- Holds a small gear motor, whose crank lifts a stop plate, and two sensors that see the crank's end positions.
- Datum: the motor's shaft axis at its mounting face; x along the shaft toward the crank, z up. Millimetres.
- Motor: M4 threads at y = −13 and 35, z = ±15; a 13 boss stands 1 proud. Its body lies behind the face, down to z = −20.
- Crank: turns in front, from x = 6.
- Sensors: M8 × 1 barrels at y = −22, z = ±26, faces at x = 5; nuts 13 across flats.
- Support: a flat ledge at z = −41, with 5.5 holes at x = −16, y = −5 and 56. Screws come from below.
- A sheet passes overhead at z = 41.
- Up to 3.5 N m if the crank is blocked. Its pin, 35 from the shaft, swings 45° up and down on the +y side, and then takes a push up or down of as much as 141 N at x = 22, y = 25.
- Drips and wet cleaning. 200 a year.

Motor and sensors must keep their places relative to each other, so they share one face. It is an L of 3 mm 304 stainless, laser-cut with all its holes and bent once. Then the two sensor holes are tapped and two weld nuts are put on.

The upright plate is 104 mm wide and 77 mm high, and ends 5 mm below the sheet overhead. It fills x = 0 to 3, which leaves 3 mm to the crank. The motor's M4 screws need button heads: these are 2.2 mm high and pass the crank by 0.8 mm, but a cap head, 4 mm high, would block it. A 14 mm hole clears the motor's boss.

The sensors screw into M8 × 1 threads in the plate, so their gap to the crank can be set by turning; a nut then locks them.

The foot folds back under the motor, where there is free height. Weld nuts on it take the screws from below, so nobody has to hold a nut under the motor. The blocked crank's 141 N acts midway between them, so they share it evenly. Upward, it pries the foot about its back edge at x = −26: 141 N × 48 mm / 10 mm is 680 N, or 340 N at each screw, which is little for an M5. The foot bends with 5.4 N m along the screws, about 40 N/mm², and 304 yields at about 210.

The part in build123d (millimetres):

```python
"""Gate bracket, drawn in the robot's coordinates: the brief's datum lies at (331, -30, 385), and the axes run the same ways."""

import math
from functools import cache
from build123d import *

SIDES = (1, -1)
CLEAR = {3: 3.4, 4: 4.5, 5: 5.5, 6: 6.6, 8: 9}  # ISO 273 medium
WELD_NUT = {4: (9, 3.2, 6, 0.55), 5: (10, 4, 7, 0.7), 6: (11, 5, 8, 0.75), 8: (14, 6.5, 10.5, 0.8)}  # DIN 929: flats, height, pilot, its length
WELD_HOLE = {d: nut[2] for d, nut in WELD_NUT.items()}
PLATE_T = 3
END_T = 4
DECK_Z0 = 340
GATE_AT, GATE_X, GATE_SENSE = (-30, 385), 331, 34
CRANK_SWING = 90
FLAG_HALF = 4
RUN_ON = 2
GATE_HOLES, GATE_BRACKET_Y, GATE_FEET = [(x, y) for x in (-13, 35) for y in (-15, 15)], (-66, 38), [(315, y) for y in (-35, 26)]


def sind(angle):
    return math.sin(math.radians(angle))


def cosd(angle):
    return math.cos(math.radians(angle))


def tand(angle):
    return math.tan(math.radians(angle))


def frame(origin, z, x=None):
    """A place whose z (and x) point the given ways."""
    return Plane(origin=origin, z_dir=z, x_dir=x).location


def drills(places, d, depth):
    """Round tools that reach from each place along its -z."""
    return [place * Pos(0, 0, -depth) * Solid.make_cylinder(d / 2, depth) for place in places]


def bent_line(points, radii, shift=0):
    """Edges along points with an arc at each corner, shifted to the left of the way they run."""
    corners = [Vector(*p) for p in points]
    ways = [(b - a).normalized() for a, b in zip(corners, corners[1:])]
    left = [Vector(-w.Y, w.X) * shift for w in ways]
    edges, start = [], corners[0] + left[0]
    for k, r in enumerate(radii):
        reach = r * tand(ways[k].get_angle(ways[k + 1]) / 2)
        enter, leave = corners[k + 1] - ways[k] * reach + left[k], corners[k + 1] + ways[k + 1] * reach + left[k + 1]
        edges += [Edge.make_line(start, enter), Edge.make_tangent_arc(enter, ways[k], leave)]
        start = leave
    return [*edges, Edge.make_line(start, corners[-1] + left[-1])]


def fold(plane, points, t, span, radius=None):
    """Sheet whose mid-line runs through points on plane, bent at each corner, and reaching over span along the normal."""
    inner = radius if isinstance(radius, list) else [radius or t] * (len(points) - 2)
    one, other = (bent_line(points, [r + t / 2 for r in inner], s * t / 2) for s in SIDES)
    with BuildPart() as sheet:
        with BuildSketch(plane.offset(min(span))):
            with BuildLine():
                add([*one, *other])
                Line(one[0] @ 0, other[0] @ 0)
                Line(one[-1] @ 1, other[-1] @ 1)
            make_face()
        extrude(amount=abs(span[1] - span[0]), dir=plane.z_dir)
    return sheet.part


def at(points, z=0):
    return [Pos(x, y, z) for x, y in points]


GATE = frame((GATE_X, *GATE_AT), (1, 0, 0), (0, 1, 0))  # the brief's datum, on the gear motor's face; this frame's x, y and z are the brief's y, z and x
SENSE_ANGLE = CRANK_SWING / 2 + math.degrees(math.asin(FLAG_HALF / GATE_SENSE)) - RUN_ON
GATE_SENSORS = [(-GATE_SENSE * cosd(SENSE_ANGLE), s * GATE_SENSE * sind(SENSE_ANGLE)) for s in SIDES]


@cache
def make_gate_bracket():
    t, x, z = PLATE_T, GATE_X + PLATE_T / 2, DECK_Z0 + END_T + PLATE_T / 2
    face = lambda points: [GATE * p for p in at(points, t)]
    with BuildPart() as bracket:
        add(fold(Plane.XZ, [(x, GATE_AT[1] + GATE_SENSE + 2), (x, z), (GATE_FEET[0][0] - 10, z)], t, [-y for y in GATE_BRACKET_Y]))
        for places, d in ((face([(0, 0)]), 14), (face(GATE_HOLES), CLEAR[4]), (face(GATE_SENSORS), 8), (at(GATE_FEET, z + t / 2), WELD_HOLE[5])):
            add(drills(places, d, t), mode=Mode.SUBTRACT)
    return bracket.part


result = make_gate_bracket()
```
